A quadcopter's main supply, up to 75.6 V and 700 A for seconds, is shared out by two copper bars that this part must hold and keep apart under the front deck. Each bar is 40 × 54 × 4 mm. From its centre it has six M6 lug screws at x 0 and ±13.5, y ±19, which need nuts 10 mm across flats and reach 6.3 mm above the bar; M3 fixing screws at (−16, ±6); and M4 screws at (−8, ±5) that reach 1 mm above it and take thin wires, on the plus bar by two terminals 30 mm long with in-line fuses 7 mm thick. Lug barrels, up to 9.5 mm thick, leave over both ends. From the carrier's centre, four M3 screws come through the deck at (±30, ±39), and a clear lid 1.5 mm thick is held by M3 at (0, ±39). It goes in through an opening 100 mm wide; a tray hangs 30 mm below the deck on 5 mm posts at y ±58, and screw heads up to 2.2 mm high stand on it, none of them near the lid's screws. Lugs are tightened from below. 100 a year.

The part must insulate, stay stiff near warm copper and hold small threads, so I mill it from phenolic laminate. At 100 a year a mould isn't worth having.

Each bar lies in its own well with 0.2 mm of play, and 6.6 mm of laminate stands between the two poles. Above each lug screw a slot 10.2 mm wide and 7 mm deep stops the nut from turning, so one key does the job from below, and 3 mm of floor remains above the nuts against the deck.

Lanes 10.2 mm wide run out through both end walls. A 9.5 mm barrel can't swing in them, so tightening a lug doesn't turn it towards its neighbour. A 19 mm gap in each outer side lets the thin wires out, and has room for the two fuses, which are 17 mm across side by side.

The body is 94 × 100 × 25 mm. With its lid it comes to 26.5 mm, which clears the screw heads on the tray by 1.3 mm. The lid's own screw heads reach about 28 mm, inside the 30 available where they stand. The body passes the opening with 3 mm each side.

CAD program (CadQuery, mm):

```python
"""Bus carrier."""

import cadquery as cq

CORNERS = {"front left": (1, 1), "rear left": (-1, 1), "rear right": (-1, -1), "front right": (1, -1)}
BUS_W, BUS_L, BUS_T, BUS_PITCH, BUS_PLAY, LANE_PITCH, BUS_LUG_Y = 40, 54, 4, 47, 0.2, 13.5, 19
BUS_SCREWS, BUS_TAPS = [(-16, j * 6) for j in (1, -1)], [(-8, j * 5) for j in (1, -1)]
CARRIER_W = 94
CARRIER_L = 100
CARRIER_H = 25
CARRIER_BASE = 10
LANE_W = 10.2
TAP_WAY = 19
NUT_POCKET = (16, 10.2, 7)
CARRIER_SCREWS, LID_SCREWS = [(i * 30, j * 39) for i, j in CORNERS.values()], [(0, 39), (0, -39)]
PITCH = {3: 0.5, 4: 0.7, 5: 0.8, 6: 1, 8: 1.25, 10: 1.5}
UP, DOWN = 1, -1


def at_height(points, z):
    return cq.Workplane("XY", origin=(0, 0, z)).pushPoints(points)


def holes(points, z, d, depth, way=DOWN):
    return at_height(points, z).circle(d / 2).extrude(way * depth)


def tapped(points, z, d, depth, way=DOWN):
    """A blind thread, and the tap drill's run-out beneath it."""
    thread = holes(points, z, d, depth, way)
    return thread.union(holes(points, z, d - PITCH[d], depth + 3 * PITCH[d], way))


BUS_LUGS = [(k * LANE_PITCH, j * BUS_LUG_Y) for j in (1, -1) for k in (-1, 0, 1)]
BUS_FACE = CARRIER_BASE + BUS_T


def on_both_bars(points):
    """From a bar's coordinates to the carrier's."""
    return [(i * (x + BUS_PITCH / 2), i * y) for i in (1, -1) for x, y in points]


def carrier_wells():
    return (
        at_height(on_both_bars([(0, 0)]), CARRIER_BASE)
        .rect(BUS_W + 2 * BUS_PLAY, BUS_L + 2 * BUS_PLAY)
        .extrude(CARRIER_H)
        .edges("|Z")
        .fillet(4 + BUS_PLAY)
    )


def nut_pockets():
    length, width, depth = NUT_POCKET
    return at_height(on_both_bars(BUS_LUGS), CARRIER_BASE).slot2D(length, width, 90).extrude(-depth)


def make_bus_carrier():
    """Each pole lies in a well of its own, and each lug in a lane that keeps it from turning. Drawn upside down: z = 0 lies against the deck, under which it hangs open side down"""
    lanes = (
        at_height(on_both_bars([(k * LANE_PITCH, 0) for k in (-1, 0, 1)]), BUS_FACE)
        .rect(LANE_W, CARRIER_L)
        .extrude(CARRIER_H)
    )
    tap_ways = (
        at_height(on_both_bars([(BUS_W / 2, 0)]), BUS_FACE)
        .rect(BUS_W / 2, TAP_WAY)
        .extrude(CARRIER_H)
    )
    return (
        cq.Workplane("XY")
        .rect(CARRIER_W, CARRIER_L)
        .extrude(CARRIER_H)
        .edges("|Z")
        .fillet(3)
        .cut(carrier_wells())
        .cut(nut_pockets())
        .cut(lanes)
        .cut(tap_ways)
        .cut(holes(on_both_bars(BUS_TAPS), CARRIER_BASE, 5, 3))
        .cut(tapped(on_both_bars(BUS_SCREWS), CARRIER_BASE, 3, 5))
        .cut(tapped(LID_SCREWS, CARRIER_H, 3, 8))
        .cut(tapped(CARRIER_SCREWS, 0, 3, 8, UP))
    )


result = make_bus_carrier()
```
